The front of a laboratory pump tower is a flat sheet, 140 mm wide between its rounded corners. This part frames the touchscreen on it and finishes the front below. Datum: the sheet's face, at the screen's centre.

- Screen glass 87.6 x 155.6, its front flush with the part, 10 in front of the sheet. The screen's body, 100 x 166, lies from 1.5 to 7.5 in front and is bonded in.
- The tower's top edge is 95 above the centre, its plinth 280 below.
- Six 2.2 mm tapping screws come from behind at x ±60, y -80, 0 and 80, and reach in 5 at most.
- A 15 mm liquid outlet comes through 253 below the centre. The sheet's 23 mm hole round it must be hidden.
- Solvent splashes and gloved fingers.
- 600 a year.

Frame and lower cover can be one moulding, which leaves no joint for drips. I use PBT-GF30, because ABS would craze under solvent.

The frame is 140 x 190 and 10 deep, with 2.5 walls. Its 88 x 156 window leaves 0.2 round the glass, and the lip behind overlaps the screen's body by 6 at the sides and 5 at top and bottom, enough to bond to. Six 5 mm bosses with 1.7 pilots, 7 deep, take the screws without marking the front.

Below the frame runs a strip 72 wide and 2.5 thick, down to the plinth. Its 16 mm hole clears the outlet by 0.5 all round, so the strip hides the edge of the 23 mm hole. No screw holds the strip: its end is 200 below the lowest pair, and a finger's pull of 4 N there would lift it by some 10. Two foam tapes, 10 x 160 and 0.5 thick, therefore bond it to the sheet, at least 8.5 clear of the 23 mm hole's edge. On a flat back they would hold the strip 0.5 off the sheet, so they lie in recesses 12 x 170 and 0.4 deep, which leave the foam room to spread: pressed home, the tape is squeezed by 0.1 and the rim of 4 round it meets the sheet. Let go, the foam can lift the rim again, by 0.1 at most. The strip is still 2.1 thick there. Outside walls lean 1 degree for the mould, and the pocket's root has a 1.25 radius.

CAD program (FreeCAD, mm):

```python
"""Bezel. The screen's frame and the strip under it; z runs forward from the shell, from the screen's middle."""

import FreeCAD as App
import Part
from FreeCAD import Vector
from math import pi, radians, tan

Z = Vector(0, 0, 1)
DRAFT = 1
TOWER_H = 410
PLINTH_TOP = 35
BEZEL_W, BEZEL_H, BEZEL_T, BEZEL_R, BEZEL_WALL = 140, 190, 10, 6, 2.5
BEZEL_Z = TOWER_H - BEZEL_H / 2
BEZEL_SCREWS = [(x, y) for x in (-60, 60) for y in (-80, 0, 80)]
SCREEN_W, SCREEN_H, STRIP_W, OUTLET_Z = 88, 156, 72, 62
UNION_D = 15
TAPE_W, TAPE_L, TAPE_DEPTH, TAPE_RIM = 12, 170, 0.4, 4  # recesses for foam tape 0.5 thick, which is squeezed by 0.1


def outline(w, d, r, z, at):
    """The wire of a rectangle about that spot, with its corners rounded if r is given."""
    x, y = at
    a, b = w / 2 - r, d / 2 - r
    corners = [Vector(x + i * a, y + j * b, z) for i, j in ((1, 1), (-1, 1), (-1, -1), (1, -1))]
    if not r:
        return Part.makePolygon(corners + corners[:1])
    arcs = [Part.ArcOfCircle(Part.Circle(c, Z, r), i * pi / 2, (i + 1) * pi / 2) for i, c in enumerate(corners)]
    edges = []
    for i, arc in enumerate(arcs):
        following = arcs[(i + 1) % 4]
        edges += [arc.toShape(), Part.LineSegment(arc.EndPoint, following.StartPoint).toShape()]
    return Part.Wire(edges)


def slab(w, d, r, z0, z1, draft=0, at=(0, 0)):
    """A rounded rectangle, drawn at z0 and leaning in by draft on its way to z1."""
    base = outline(w, d, r, z0, at)
    if not draft:
        return Part.Face(base).extrude(Vector(0, 0, z1 - z0))
    lean = abs(z1 - z0) * tan(radians(draft))
    top = outline(w - 2 * lean, d - 2 * lean, r - lean if r else 0, z1, at)
    return Part.makeLoft([base, top], True, True)


def bosses(d, spots, z0, z1, draft):
    """Round posts, d across at z0."""
    slim = d / 2 - abs(z1 - z0) * tan(radians(draft))
    way = Z if z1 > z0 else -Z
    return [Part.makeCone(d / 2, slim, abs(z1 - z0), Vector(x, y, z0), way) for x, y in spots]


def holes(d, depth, mouths, way):
    """Holes that start at the mouths and run along way."""
    return [Part.makeCylinder(d / 2, depth, Vector(*mouth), way) for mouth in mouths]


def on(z, spots):
    return [(x, y, z) for x, y in spots]


def edges_at(piece, z):
    """The edges that lie flat at that height."""
    return [e for e in piece.Edges
            if abs(e.CenterOfMass.z - z) < 0.01 and all(abs(v.Z - z) < 0.01 for v in e.Vertexes)]


strip_l, inner = BEZEL_Z - BEZEL_H / 2 - PLINTH_TOP + 1, BEZEL_T - BEZEL_WALL
bezel = slab(BEZEL_W, BEZEL_H, BEZEL_R, 0, BEZEL_T, DRAFT)
bezel = bezel.makeFillet(1.5, edges_at(bezel, BEZEL_T))
strip = slab(STRIP_W, strip_l, 0, 0, BEZEL_WALL, DRAFT, (0, PLINTH_TOP - BEZEL_Z + strip_l / 2))
bezel = bezel.fuse(strip).removeSplitter()
bezel = bezel.cut(slab(BEZEL_W - 2 * BEZEL_WALL, BEZEL_H - 2 * BEZEL_WALL, BEZEL_R - BEZEL_WALL, 0, inner, DRAFT))
bezel = bezel.makeFillet(BEZEL_WALL / 2, edges_at(bezel, inner))
bezel = bezel.cut(slab(SCREEN_W, SCREEN_H, 1, inner, BEZEL_T))
bezel = bezel.fuse(bosses(5, BEZEL_SCREWS, inner, 0, DRAFT)).removeSplitter()
bezel = bezel.cut(holes(1.7, 7, on(0, BEZEL_SCREWS), Z))
bezel = bezel.cut(holes(UNION_D + 1, BEZEL_WALL, [(0, OUTLET_Z - BEZEL_Z, 0)], Z))
tape_x, tape_y = STRIP_W / 2 - TAPE_RIM - TAPE_W / 2, PLINTH_TOP - BEZEL_Z + TAPE_RIM + TAPE_L / 2
bezel = bezel.cut([slab(TAPE_W, TAPE_L, 0, 0, TAPE_DEPTH, DRAFT, (side * tape_x, tape_y)) for side in (-1, 1)])

result = bezel.removeSplitter()
Part.show(result)
```
